Two uprights carry the cross beam of a benchtop dispenser, 600 a year; when the head starts, each takes 29 N sideways at the beam, and cable covers leave it 18 mm of thickness. Taking the foot's front edge as datum, the bed offers M8 screws at 19.6, 37.6, 65.6 and 83.6 mm back and a 6 mm dowel at 51.6 mm. The beam is 147.6 mm high, its back lies 53.8 mm behind the datum and its top 450 mm up; it brings M8 screws at heights of 326.2, 350.2, 402.2 and 426.2 mm and a 6 mm dowel at 376.2 mm, and needs 2 mm free below it for a cover's lip. Cables cross into the beam at that same height, 86.6 mm back; side covers take M4 screws front and rear at 17.2 and 292.2 mm, and a top cap one M3 at 92.6 mm back.

Sideways stiffness settles the thickness. I mill the column from 15 mm aluminium plate, 102.6 mm deep. Over the 300 mm below the beam, 29 N bends it 29 x 300³ / (12 x 69,000 x 28,900) = 0.03 mm with both ends held. A 10 mm plate would bend 3.4 times as far and leave only 1 mm beside each M8 thread; 15 mm leaves 3.5 mm.

The upper front is cut back to form an upright seat, so the beam is screwed on from the front and its weight also bears on a dowel. A round relief of 7 mm radius clears the inner corner for the beam's edge. The step lies 2 mm below the beam for the cover's lip.

Dowel holes are reamed to 6.02 mm, so the column slips onto pins pressed into its neighbours. A 20 mm bore passes the cables. Ends and edges are drilled in a jig, and the piece is anodised with its dowel holes plugged, as a film of 0.01 mm would take up their play.

The model, in CadQuery:

```python
"""Column. z = 0 is its foot and x = 0 the middle of its thickness; y counts from the machine's front, so the foot's front edge lies at y = 432.4."""

import math
import cadquery as cq

UP = (0, 0, 1)
DOWN = (0, 0, -1)
FRONT = (0, -1, 0)
REAR = (0, 1, 0)
PITCH = {3: 0.5, 4: 0.7, 8: 1.25}
CORE = {3: 2.5, 4: 3.3, 8: 6.8}
DOWEL_FREE = 6.02
LEAD_IN = 0.3
T = 1.2
DECK_Z = 160
BED_TOP = DECK_Z - T
PLATE_T = 6
CAR_Z = 30
GUIDE = (32, 42, 16, 4, 4)
SEAT_Z = CAR_Z - GUIDE[2]
BEAM_Y = 430
BEAM_Z = 535
BEAM_H = 150
BEAM_TOP = BEAM_Z + BEAM_H / 2
COLUMN_T = 15
COLUMN_Y = (BEAM_Y + 2 * T, 535)
COLUMN_H = BEAM_TOP - T - BED_TOP
COLUMN_SCREW_YS, COLUMN_DOWEL_Y, COLUMN_COVER_ZS = (452, 470, 498, 516), 484, (176, 451)
POST_L = 35
X_FLOOR = BEAM_Y + T + POST_L + SEAT_Z
CORE_H = BEAM_H - 2 * T
CORE_REAR = X_FLOOR + PLATE_T
CORE_SCREW_YS = (-50, -26, 26, 50)
CAP_REAR_Y = 525


def turned(profile):
    """A round piece about z, from (radius, z) corners."""
    return cq.Workplane("XZ").polyline(profile).close().revolve(360, (0, 0, 0), (0, 1, 0))


def hollowed(body, points, way, profile):
    tool = turned(profile).val()
    for p in points:
        place = cq.Location(cq.Plane(origin=p, normal=way))
        body = body.cut(cq.Workplane(obj=tool.moved(place)))
    return body


def blind_thread(d, depth):
    """(radius, depth) corners of a tapped blind hole: the thread, three pitches of core and the drill's point."""
    core, floor = CORE[d] / 2, round(depth + 3 * PITCH[d], 1)
    return [(d / 2, 0), (d / 2, depth), (core, depth), (core, floor), (0, floor + core * math.tan(math.radians(31)))]


def tapped(body, points, way, d, depth):
    return hollowed(body, points, way, [(0, 0)] + [(r, -z) for r, z in blind_thread(d, depth)])


def seat(body, points, way, d, depth):
    """A reamed blind hole with a lead-in; it ends in its pilot drill's hole."""
    r, pilot = d / 2, round(d - 0.2, 1) / 2
    end = [(pilot, -depth), (pilot, -depth - 0.6), (0, -depth - 0.6 - pilot * math.tan(math.radians(31)))]
    return hollowed(body, points, way, [(0, 0), (r + LEAD_IN, 0), (r, -LEAD_IN), (r, -depth), *end])


STEP_Z = COLUMN_H - CORE_H - 2  # the front cover's lip slides out over it
COLUMN_BORE = (519, BEAM_Z - BED_TOP, 20)  # cable way into the beam

(front, rear), middle = COLUMN_Y, BEAM_Z - BED_TOP
column = (
    cq.Workplane("YZ")
    .polyline([(front, 0), (rear, 0), (rear, COLUMN_H), (CORE_REAR, COLUMN_H), (CORE_REAR, STEP_Z), (front, STEP_Z)])
    .close()
    .extrude(COLUMN_T / 2, both=True)
)
# relief for the beam core's edge
column = column.cut(cq.Workplane("YZ").moveTo(CORE_REAR - 2, STEP_Z + 2).circle(7).extrude(COLUMN_T, both=True))
column = column.cut(cq.Workplane("YZ").moveTo(*COLUMN_BORE[:2]).circle(COLUMN_BORE[2] / 2).extrude(COLUMN_T, both=True))

column = tapped(column, [(0, y, 0) for y in COLUMN_SCREW_YS], DOWN, 8, 18)
column = seat(column, [(0, COLUMN_DOWEL_Y, 0)], DOWN, DOWEL_FREE, 10)
column = tapped(column, [(0, CORE_REAR, middle + y) for y in CORE_SCREW_YS], FRONT, 8, 16)
column = seat(column, [(0, CORE_REAR, middle)], FRONT, DOWEL_FREE, 8)
for y, way in ((front, FRONT), (rear, REAR)):
    column = tapped(column, [(0, y, z - BED_TOP) for z in COLUMN_COVER_ZS], way, 4, 9)
column = tapped(column, [(0, CAP_REAR_Y, COLUMN_H)], UP, 3, 7)

result = column
```
